- Job: body of a robot joint; holds motor and gear, and carries the next link on a side branch.
- Datum: crossing of joint axis Z (cap up) and branch axis X.
- Gear unit: 110 mm diameter, seated at z −21, entered from below; twelve M4 screws on a 102 mm circle from 15°.
- Shaft seal 32 mm, z −31.5 to −27.5; bearing 37 mm, z −26 to −19, on a 1.4 mm wave washer.
- Stator: 85 mm, z −10 to 4. Bearing carrier: same bore, seated at z 10.5, four M3 standoffs on a 95 mm circle from 45°.
- Slide ring: against a face at z −64.
- Cap: 110 mm register; rim tilted 22°, z 36 at the axis, highest over the branch.
- Branch: pocketed clamp lip, 95.4 mm, neck 90 mm, seam middle at x 67. It takes the neighbour's 15 teeth, and its keying lug in a 10 mm slot that faces the cap. Wires pass through.
- Load: 180 N m, any direction.
- Coolant mist; 18,000 a year.

A hollow body with three openings, 18,000 times a year, pays for a steel mould. The branch is wider inside than its neck, so a sand core has to form it. That points to gravity casting in A356, which also takes a T6 treatment.

The walls are 3.5 mm, on the branch 3.7 mm above z −25, turned down to 3 mm beside the gear bore and the cap's register. Below z −25 the branch is solid from the neck's bore to the skin: 57.6 − 40.5 leaves a lump 17 mm thick on each flank, which the foundry has to feed or chill against shrinkage. The neck is 4.5 mm thick: 180 N m of bending gives 180,000 / (π × 42.75² × 4.5) = 7 MPa, so stiffness and casting set the wall, not strength. Its corners are rounded.

A bulkhead separates gear and motor, 4.5 mm thick at the gear seat and 3.5 mm inside it. Bosses behind it give the twelve gear screws 12.5 mm of thread, and ribs tie the motor case to the barrel. Gear seat and slide ring face are turned from below; stator, bearing and seal seats from above. The cast skin gets a 0.4 mm chamfer where it meets the turned seam faces, then powder coat.

The part in CadQuery (millimetres):

```python
"""Large housing."""

import math
import cadquery as cq

SHOULDER_OFFSET = 137.8
LEAD_IN, EDGE = 0.5, 0.3
STOCK = 1.2
CAST_EDGE = 0.4
DRILL_POINT = 140
PITCH = {3: 0.5, 4: 0.7}
TEETH = 16
FLANK = 30
FLANK_RISE = math.tan(math.radians(FLANK))


class LARGE_SEAM:
    """A set of named sizes."""

    band_r, lip_r, neck_r, bore_r = 58.2, 47.7, 45, 42.5
    band, lips, thin_lip, gap, pocket, tip_gap = 12, 2.4, 1.3, 0.4, 2, 0.4
    slot, lug, cast_neck, end_wall, root = 10, 3.2, 4.5, 6, 1


class LARGE:
    """A set of named sizes."""

    seam = LARGE_SEAM
    r, wall, mouth, rim, slope, blend = 58, 3.5, -64.8, 36, 22, (6, 50)  # housing
    top = 66  # cap
    posts, post_r, post_start = 4, 47.5, 45  # standoffs and cap screws
    gear_r, shoulder, brim, brim_r, race = 55, -21, 3.5, 44, 21.5  # gear unit
    screw, gear_screws, gear_screw_r, gear_screw_l = 4, 12, 51, 35
    stator_r, stack, ledge, case_r, bulkhead, seat = 42.5, (-10, 4), 2, 46, 4.5, 10.5  # motor
    journal_r, bearing_r, front_bearing, seal_r, seal_w = 12.5, 18.5, -26, 16, 4


LARGE_BRANCH = SHOULDER_OFFSET + LARGE.mouth - LARGE_SEAM.band
BRANCH_STEP, BLEND_SINK = 0.4, 0.1
SLIDE_RING = 0.8
RIB, HUB_WALL, RELIEF = 3, 3, 1
CARRIER, BEARING_LIP, WAVE = 2.5, 1.2, 1.4
LONG_STUD = 8
REGISTER = 0.5
POST_THREAD = LONG_STUD - CARRIER + 1.5
BASED = (True, True, False)

s = LARGE
branch = LARGE_BRANCH

# heights along a module's axis
s.room_r = s.r - s.wall
s.register_r = s.room_r + REGISTER
s.spline_top = s.shoulder - s.brim - s.race
s.floor = s.shoulder + s.bulkhead
s.seal = s.front_bearing - WAVE - s.seal_w - 0.1
s.hub_end = s.seal - BEARING_LIP
s.gear_thread = s.gear_screw_l - (s.shoulder - s.spline_top - RELIEF) + 1.5


def tan(degrees):
    return math.tan(math.radians(degrees))


def turned(points):
    """A solid turned about Z. A third number rounds that corner of its section, or chamfers it if negative."""
    section = cq.Sketch().face(cq.Wire.makePolygon([cq.Vector(p[0], p[1], 0) for p in points], close=True))
    for x, y, size in (p for p in points if len(p) == 3):
        corner = section.reset().vertices(cq.selectors.NearestToPointSelector((x, y, 0)))
        if size > 0:
            corner.fillet(size)
        else:
            corner.chamfer(-size)
    return cq.Workplane("XZ").placeSketch(section.reset()).revolve(360, (0, 0, 0), (0, 1, 0))


def half_space(plane):
    """All that lies above a plane."""
    return cq.Workplane(plane).box(400, 400, 200, centered=BASED)


def tapped(d, depth):
    """A blind tapped hole that runs down from the origin, drilled two pitches deeper than its thread."""
    core, deep = (d - PITCH[d]) / 2, depth + 2 * PITCH[d]
    return turned([(0, 0), (d / 2, 0), (d / 2, -depth), (core, -depth), (core, -deep), (0, -deep - core / tan(DRILL_POINT / 2))]).val()


def side_plane(x=0.0):
    """The plane across the branch, at that distance from the barrel's axis."""
    return cq.Plane(origin=(x, 0, 0), xDir=(0, 0, 1), normal=(1, 0, 0))


def branch_seam(s, branch):
    return side_plane(branch + s.seam.band / 2)


def rim_plane(s, above=0.0):
    slope = math.radians(s.slope)
    return cq.Plane(origin=(-above * math.sin(slope), 0, s.rim + above * math.cos(slope)),
                    xDir=(math.cos(slope), 0, math.sin(slope)), normal=(-math.sin(slope), 0, math.cos(slope)))


def lip(c):
    """A coupling lip from its bore round to the end of its neck."""
    face = c.lips - c.thin_lip - c.gap
    return [(c.bore_r, face), (c.lip_r, face), (c.lip_r, -c.lips), (c.neck_r, -c.lips - (c.lip_r - c.neck_r) * FLANK_RISE), (c.neck_r, -c.band / 2)]


def cast_bore_r(c):
    return c.neck_r - c.cast_neck


def wedges(c):
    """The ring of 30 degree wedges that points down from a toothed lip. The place at +X is left to the keying lug."""
    root, depth, start = c.lips - c.thin_lip, c.gap + c.pocket, cast_bore_r(c) - 1
    foot = depth / FLANK_RISE
    wedge = cq.Workplane("YZ").polyline([(-foot, root), (foot, root), (0, root - depth)]).close().extrude(c.lip_r + 1 - start).val()
    return (cq.Workplane("XY")
            .polarArray(start, 360 / TEETH, 360 / TEETH, TEETH - 1, fill=False)
            .eachpoint(lambda loc: wedge.moved(loc), True))


def cast_edge(skin_r, face, way):
    """The chamfer between a turned face and the cast skin, which lies to that side of it. It runs on past the skin."""
    return [(skin_r - CAST_EDGE, face), (skin_r + CAST_EDGE, face + way * 2 * CAST_EDGE)]


def coupling_cut(c, skin_r):
    """What is turned and milled off the coupling stub. Both corners of a cast neck are rounded."""
    edge, bevel, inner, outer = lip(c), cast_edge(skin_r, -c.band / 2, -1), cast_bore_r(c) - 2, c.band_r + 8
    root, depth = c.lips - c.thin_lip, c.gap + c.lug + c.tip_gap
    slot = cq.Workplane("XY", origin=(c.bore_r, 0, root - depth)).box(2 * c.band, c.slot, depth, centered=BASED)
    return (turned([*edge[1:3], *[(*corner, c.root) for corner in edge[3:]], *bevel, (outer, bevel[1][1]), (outer, c.band), (inner, c.band),
                    (inner, edge[0][1])])
            .union(wedges(c))
            .union(slot))


def branch_blend(s):
    """The upper half of the blend from barrel to branch: tight in the crotch, wide on the flank."""
    barrel, branch, sections = s.r - BLEND_SINK, s.r - BRANCH_STEP - BLEND_SINK, []
    for angle in range(2, 179, 8):
        y, z = math.cos(math.radians(angle)), math.sin(math.radians(angle))
        ball = s.blend[0] + (s.blend[1] - s.blend[0]) * y ** 4
        centre = cq.Vector(math.sqrt((barrel + ball) ** 2 - ((branch + ball) * y) ** 2), (branch + ball) * y, (branch + ball) * z)
        to_barrel, to_branch = cq.Vector(-centre.x, -centre.y, 0).normalized(), cq.Vector(0, -y, -z)
        between = (to_barrel + to_branch).normalized()
        a, middle, b = (centre + way * ball for way in (to_barrel, between, to_branch))
        root = centre + between * (ball / between.dot(to_barrel) + 1.5)
        sections.append(cq.Wire.assembleEdges([
            cq.Edge.makeBezier([a, middle * 2 - (a + b) * 0.5, b]), cq.Edge.makeLine(b, root), cq.Edge.makeLine(root, a)]))
    return cq.Workplane(obj=cq.Solid.makeLoft(sections))


def housing_skin(s, branch):
    """The outside as cast: barrel and branch, with stock at the three openings."""
    c, blend = s.seam, branch_blend(s)
    stub_start, stub_end = -c.band / 2 - 1, lip(c)[0][1] + STOCK
    stub = (cq.Workplane(side_plane(branch + c.band / 2 + stub_start))
            .cylinder(stub_end - stub_start, c.lip_r + STOCK, centered=BASED))
    return (cq.Workplane("XY", origin=(0, 0, s.mouth + SLIDE_RING - STOCK))
            .cylinder(3 * s.r, s.r, centered=BASED)
            .rotate((0, 0, 0), (0, 0, 1), 180)
            .union(cq.Workplane(side_plane()).cylinder(branch + s.r / 2, s.r - BRANCH_STEP, centered=BASED))
            .union(blend)
            .union(blend.mirror("XY"))
            .cut(half_space(side_plane(branch + STOCK)))
            .cut(half_space(rim_plane(s, STOCK)))
            .union(stub))


def housing_room(s, branch):
    """The inside as cast, running out through the three openings: gear room, bulkhead with hub, ribbed motor case.."""
    far, hub_r, gear_r, land_r = s.r + 30, s.bearing_r + HUB_WALL, s.gear_r - STOCK, s.brim_r - 1
    through_r, case_top, pocket_r = s.journal_r + 1, s.seat + STOCK, s.stator_r - s.ledge - STOCK
    side = (cq.Workplane(side_plane())
            .cylinder(branch - s.seam.end_wall, s.room_r - BRANCH_STEP - 0.2, centered=BASED)
            .edges("%CIRCLE").fillet(2)
            .intersect(half_space(cq.Plane.named("XY", (0, 0, s.shoulder - 4))))
            .union(cq.Workplane(side_plane()).cylinder(branch + 30, cast_bore_r(s.seam), centered=BASED))
            .cut(cq.Workplane("XY", origin=(0, 0, -far)).cylinder(s.floor + far, s.r, centered=BASED).rotate((0, 0, 0), (0, 0, 1), 180))
            .cut(cq.Workplane("XY").cylinder(2 * far, s.case_r + 2).rotate((0, 0, 0), (0, 0, 1), 180)))
    room = turned([
        (0, -far), (gear_r, -far), (gear_r, s.shoulder - STOCK, 1), (land_r, s.shoulder - STOCK), (land_r - 1.5, s.shoulder + RELIEF),
        (hub_r, s.shoulder + RELIEF, 1.5), (hub_r, s.hub_end, 1), (through_r, s.hub_end), (through_r, s.seal + STOCK),
        (s.seal_r - STOCK, s.seal + STOCK), (s.seal_r - STOCK, s.front_bearing), (s.bearing_r - STOCK, s.front_bearing), (s.bearing_r - STOCK, s.floor + STOCK),
        (pocket_r, s.floor + STOCK, 1), (pocket_r, s.stack[0] + STOCK), (s.stator_r - STOCK, s.stack[0] + STOCK),
        (s.stator_r - STOCK, case_top), (s.case_r, case_top), (s.case_r, s.floor), (s.room_r, s.floor), (s.room_r, s.seat + EDGE),
        (s.register_r - STOCK, s.seat + 1), (s.register_r - STOCK, far), (0, far)]).rotate((0, 0, 0), (0, 0, 1), 180)

    wall_r, across = (s.case_r + s.room_r) / 2, s.room_r - s.case_r + 2
    base = cq.Workplane("XY", origin=(0, 0, s.floor - 1))
    at_screws = base.polarArray(wall_r, 180 / s.gear_screws, 360, s.gear_screws)
    at_posts = base.polarArray(wall_r, s.post_start, 360, s.posts)
    return (room
            .union(side)
            .cut(at_screws.box(across, 2 * s.screw + 1, s.gear_thread + 5.5 - s.bulkhead, centered=BASED, combine=False))  # bosses of the gear screws
            .cut(at_screws.box(across, RIB, s.stack[1] - s.floor, centered=BASED, combine=False))  # ribs
            .cut(at_posts.box(across, 7, case_top - s.floor + 1, centered=BASED, combine=False)))  # bosses of the standoffs


def gear_bore(s):
    return [(s.gear_r, s.mouth + SLIDE_RING, -LEAD_IN), (s.gear_r, s.shoulder), (s.brim_r - 3, s.shoulder)]


def motor_bore(s):
    """The cap's register, the seats of bearing carrier and stator, the pocket of the winding head, and the seats of front bearing and seal."""
    step, pocket_r = s.front_bearing - WAVE, s.stator_r - s.ledge
    return [(s.register_r, s.top), (s.register_r, s.seat), (s.stator_r, s.seat, -EDGE), (s.stator_r, s.stack[0]), (pocket_r, s.stack[0]), (pocket_r, s.floor),
            (s.bearing_r, s.floor, -LEAD_IN), (s.bearing_r, step), (s.seal_r, step, -EDGE), (s.seal_r, s.seal), (s.journal_r + 0.8, s.seal)]


gear_hole, post_hole = tapped(s.screw, s.gear_thread), tapped(3, POST_THREAD)
gear_holes = (cq.Workplane(cq.Plane(origin=(0, 0, s.shoulder), xDir=(1, 0, 0), normal=(0, 0, -1)))
              .polarArray(s.gear_screw_r, 180 / s.gear_screws, 360, s.gear_screws)
              .eachpoint(lambda loc: gear_hole.moved(loc), True))
post_holes = (cq.Workplane("XY", origin=(0, 0, s.seat))
              .polarArray(s.post_r, s.post_start, 360, s.posts)
              .eachpoint(lambda loc: post_hole.moved(loc), True))

part = (housing_skin(s, branch)
        .cut(housing_room(s, branch))
        .cut(half_space(rim_plane(s)))
        .cut(turned([(0, s.mouth - 2), (s.r + 1, s.mouth - 2), *cast_edge(s.r, s.mouth + SLIDE_RING, 1)[::-1], *gear_bore(s), (s.brim_r - 3, s.mouth)]))
        .cut(turned([(0, s.top), *motor_bore(s), (0, s.seal)]))
        .cut(gear_holes)
        .cut(post_holes)
        .cut(cq.Workplane(obj=coupling_cut(s.seam, s.r - BRANCH_STEP).val().moved(branch_seam(s, branch).location))))

result = part
```
